Under each field of 25 microtubes in a bench rack lies a plate that holds their feet, lets the pellets be seen from below and stands the rack on the bench, 7 mm under the datum: the frame's lip, at the middle tube's axis. The frame's socket runs from x = -56.4 to a concave end of radius 160.5 about x = 218, y ±53.6, with catches 2.25 mm below the lip, whose opening runs from x = -55.5 to radius 162.5 about the same centre, y ±51.5; the tubes, on a 24 x 22 mm grid, stand at z = -4, each 10.5 mm across with a skirt of 8.7 mm bore and six inner ribs 0.6 mm thick. In a stack, the rack below offers collared holes on the same grid, 11.8 mm clear at z = -7 and 13.1 mm at the collar tops, z = -4.6, and corner notches with floors at z = -7 beyond the line from (55, 54) to (67, 42). Expect 10 N and 0.4 N m on a tube, baths at 60 °C and ethanol; make 40,000 a year.

The view from below calls for a clear plastic, and polycarbonate stays stiff at 60 °C, though its life in hot water is to be tested. The plate is injection moulded in a polished tool with a straight pull, so it has no undercuts. It is 2 mm thick, which leaves 0.25 mm between lip and catches.

Each well has an 11.4 mm bore and a funnel 13.9 mm across, which catches a foot 1.7 mm off centre. Six bevelled tabs, 1.2 mm wide and 1.4 mm high, stand inside the skirt and stop its ribs. In some positions a rib lands on a tab and the tube stands high. A 3 mm hole drains the floor.

Two corner feet fit the notches. Two ring feet under the inner corner wells carry the rack's middle; their noses enter the holes below and their shoulders rest on the collars. A 2 mm gap across each ring lets its well drain.

The part in FreeCAD (millimetres):

```python
"""Well plate; z = 0 is its underside, 2 mm under the lip, and x and y start at the middle tube."""

import math

import FreeCAD as App
import Part
from FreeCAD import Vector

PITCH_X, PITCH_Y, ROWS = 24, 22, 5
FIELD_X = ROWS * PITCH_X / 2  # middle hole of each field
BOW_X = 278  # centre of the arc of the plate's end, from the rack's middle
PLAY, PLATE_T, ROOT_R, EDGE_R = 0.25, 2, 0.5, 0.5
DRAFT = 1
SHUT_OFF = 3
LIP_Z = 7
SEAT = (2, 54, 160, 2.5)
SOCKET = (3.6, 53.6, 160.5, 2.5)
COLLAR_D, COLLAR_TOP_D, COLLAR_H = 15.2, 14.6, 1.4
NOTCH_X = 55
NOTCH_H = 1
WELL_PLATE_Z = LIP_Z - PLATE_T
WELL_D, WELL_MOUTH_D, WELL_RIM_D, WELL_RIM_H = 11.4, 13.9, 14.5, 1  # for the 10.5 foot of a screw-cap tube 1.5 or 2
WELL_DEPTH, FUNNEL_H, WELL_FLOOR, WELL_DRAIN_D = 5, 1.8, 1.2, 3
CUP_D, CUP_HEEL_R = 13.8, 1.8
TABS, TAB_R, TAB_L, TAB_T, TAB_H = 6, 3.2, 1.7, 1.2, 1.4  # they stand inside the tube's skirt
TAB_BEVEL, TAB_ROOT_R = 0.35, 0.2
FOOT_Y, FOOT_SIDE, FOOT_BEVEL = 52.5, 5.5, 0.4
RING_FEET = [Vector(-2 * PITCH_X, side * 2 * PITCH_Y, 0) for side in (1, -1)]  # under the inner corner wells
RING_D, RING_TIP_D, RING_BORE_D, RING_NOSE, RING_GAP = 12, 9.2, 7, 1.3, 2
ORIGIN, AXIS_X, AXIS_Y, AXIS_Z = Vector(0, 0, 0), Vector(1, 0, 0), Vector(0, 1, 0), Vector(0, 0, 1)


def places():
    middle = (ROWS - 1) / 2
    return [Vector((i - middle) * PITCH_X, (j - middle) * PITCH_Y, 0) for i in range(ROWS) for j in range(ROWS)]


def outline(points, radii):
    """Closed wire through the points; radii gives the rounded corners by index."""
    arcs, ends = [], []
    for i, p in enumerate(points):
        if i not in radii:
            ends.append((p, p))
            continue
        back = (points[i - 1] - p).normalize()
        ahead = (points[(i + 1) % len(points)] - p).normalize()
        half = back.getAngle(ahead) / 2
        reach = radii[i] / math.tan(half)
        middle = p + (back + ahead).normalize() * (radii[i] / math.sin(half) - radii[i])
        start, end = p + back * reach, p + ahead * reach
        arcs.append((i, Part.Arc(start, middle, end).toShape()))
        ends.append((start, end))
    arcs = dict(arcs)
    edges = []
    for i in range(len(points)):
        if i in arcs:
            edges.append(arcs[i])
        edges.append(Part.LineSegment(ends[i][1], ends[(i + 1) % len(points)][0]).toShape())
    return Part.Wire(edges)


def turned(points, radii):
    """Solid of revolution about Z from (radius, z) points."""
    section = Part.Face(outline([Vector(x, 0, z) for x, z in points], radii))
    return section.revolve(ORIGIN, AXIS_Z, 360)


def drafted_block(length, width, height, z):
    """Block that stands on z and narrows upwards."""
    x, y = length / 2, width / 2
    inset = height * math.tan(math.radians(SHUT_OFF))
    block = Part.makeWedge(-x, 0, -y, -y + inset, -x + inset, x, height, y, y - inset, x - inset)
    return block.rotated(ORIGIN, AXIS_X, 90).translated(Vector(0, 0, z))


def bay(inner, half, radius, corner, play=0):
    """Outline of a bay or its plate, about the middle hole."""
    bow, bow_r = BOW_X - FIELD_X, radius + play
    y = half - play - corner
    left = inner + play - FIELD_X + corner
    right = bow - math.sqrt((bow_r + corner) ** 2 - y ** 2)
    lean = math.asin(y / (bow_r + corner))
    quarter = math.pi / 2

    corners = []
    for cx, cy, start, end in (
        (left, y, 2 * quarter, quarter),
        (right, y, quarter, -lean),
        (right, -y, lean, -quarter),
        (left, -y, -quarter, -2 * quarter),
    ):
        corners.append([Vector(cx + corner * math.cos(a), cy + corner * math.sin(a), 0)
                        for a in (start, (start + end) / 2, end)])
    a, b, c, d = corners
    return Part.Wire([
        Part.Arc(*a).toShape(),
        Part.LineSegment(a[2], b[0]).toShape(),
        Part.Arc(*b).toShape(),
        Part.Arc(b[2], Vector(bow - bow_r, 0, 0), c[0]).toShape(),
        Part.Arc(*c).toShape(),
        Part.LineSegment(c[2], d[0]).toShape(),
        Part.Arc(*d).toShape(),
        Part.LineSegment(d[2], a[0]).toShape(),
    ])


def roots(part, z=0):
    """Edges where feet or tabs leave the largest face at z."""
    level = [f for f in part.Faces if f.BoundBox.ZLength < 0.01 and abs(f.CenterOfMass.z - z) < 0.1]
    face = max(level, key=lambda f: f.Area)
    inner = [w for w in face.Wires if not w.isSame(face.OuterWire)]
    return [edge for root in inner if len(root.Edges) > 1 for edge in root.Edges]


def well_hollow():
    """Inside of a well: funnel, bore and drain, round the tabs that lock a tube's foot."""
    top = PLATE_T + WELL_RIM_H
    floor, r, drain = top - WELL_DEPTH, WELL_D / 2, WELL_DRAIN_D / 2
    tab = drafted_block(TAB_L, TAB_T, TAB_H, floor)
    tab = tab.makeChamfer(TAB_BEVEL, [e for e in tab.Edges if e.BoundBox.ZMin > floor + TAB_H - 0.01])
    hollow = turned([(0, floor - WELL_FLOOR), (drain, floor - WELL_FLOOR), (drain + 0.2, floor), (r - 0.1, floor),
                     (r, top - FUNNEL_H), (WELL_MOUTH_D / 2, top), (0, top)], {3: 0.3})
    tab = tab.translated(Vector(TAB_R, 0, 0))
    hollow = hollow.cut([tab.rotated(ORIGIN, AXIS_Z, (180 + 360 * i) / TABS) for i in range(TABS)])
    return hollow.makeFillet(TAB_ROOT_R, roots(hollow, floor))


def ring_foot():
    """Foot under a well, which carries the middle of the rack."""
    # In a stack its nose finds a hole of the rack below and its shoulder lies on the collar; the gap lets the well drain
    bench, shoulder = -WELL_PLATE_Z, NOTCH_H + COLLAR_H - WELL_PLATE_Z
    under = PLATE_T + WELL_RIM_H - WELL_DEPTH - WELL_FLOOR
    bore, r = RING_BORE_D / 2, RING_D / 2
    foot = turned([(bore + 0.1, bench), (RING_TIP_D / 2, bench), (r, bench + RING_NOSE), (r + 0.2, shoulder),
                   (COLLAR_TOP_D / 2, shoulder), (COLLAR_D / 2, 0), (0, 0), (0, under), (bore, under)], {})
    return foot.cut(drafted_block(COLLAR_D, RING_GAP, under - bench, bench))


top, r, rim = PLATE_T + WELL_RIM_H, CUP_D / 2, WELL_RIM_D / 2
bottom = top - WELL_DEPTH - WELL_FLOOR
cup = turned([(0, bottom), (r - 0.2, bottom), (r, 0), (r + 1, 0), (r + 1, PLATE_T), (rim, PLATE_T), (rim - 0.05, top), (0, top)],
             {1: CUP_HEEL_R, 2: ROOT_R})  # the heel dips into the hole below in a stack

inner, half, radius, corner = SOCKET
inset = PLATE_T * math.tan(math.radians(DRAFT))
plate = Part.makeLoft([
    bay(inner, half, radius, corner - inset, PLAY + inset),
    bay(inner, half, radius, corner, PLAY).translated(Vector(0, 0, PLATE_T)),
], True, True)

# Corner feet, which drop into the notches of the rack below
x = NOTCH_X + SEAT[1] - FOOT_Y + 1.5 * PLAY
sections = []
for z, grow in ((-WELL_PLATE_Z, 0), (0, WELL_PLATE_Z * math.tan(math.radians(DRAFT)))):
    tip = grow * (1 + math.sqrt(2))  # the sharp corners move further
    points = [
        Vector(x - tip, FOOT_Y + grow, z),
        Vector(x + FOOT_SIDE + grow, FOOT_Y - FOOT_SIDE - tip, z),
        Vector(x + FOOT_SIDE + grow, FOOT_Y + grow, z),
    ]
    sections.append(outline(points, {i: EDGE_R + grow for i in range(3)}))
foot = Part.makeLoft(sections, True, True)
plate = plate.fuse([foot, foot.mirror(ORIGIN, AXIS_Y)]).removeSplitter()
plate = plate.makeChamfer(FOOT_BEVEL, [e for e in plate.Edges if e.BoundBox.ZMax < -WELL_PLATE_Z + 0.01])
plate = plate.makeFillet(ROOT_R, roots(plate))

ring = ring_foot()
plate = plate.fuse([ring.translated(p) for p in RING_FEET]).removeSplitter()
plate = plate.fuse([cup.translated(p) for p in places()]).removeSplitter()
hollow = well_hollow()
plate = plate.cut([hollow.translated(p) for p in places()]).removeSplitter()

result = plate
Part.show(result)
```
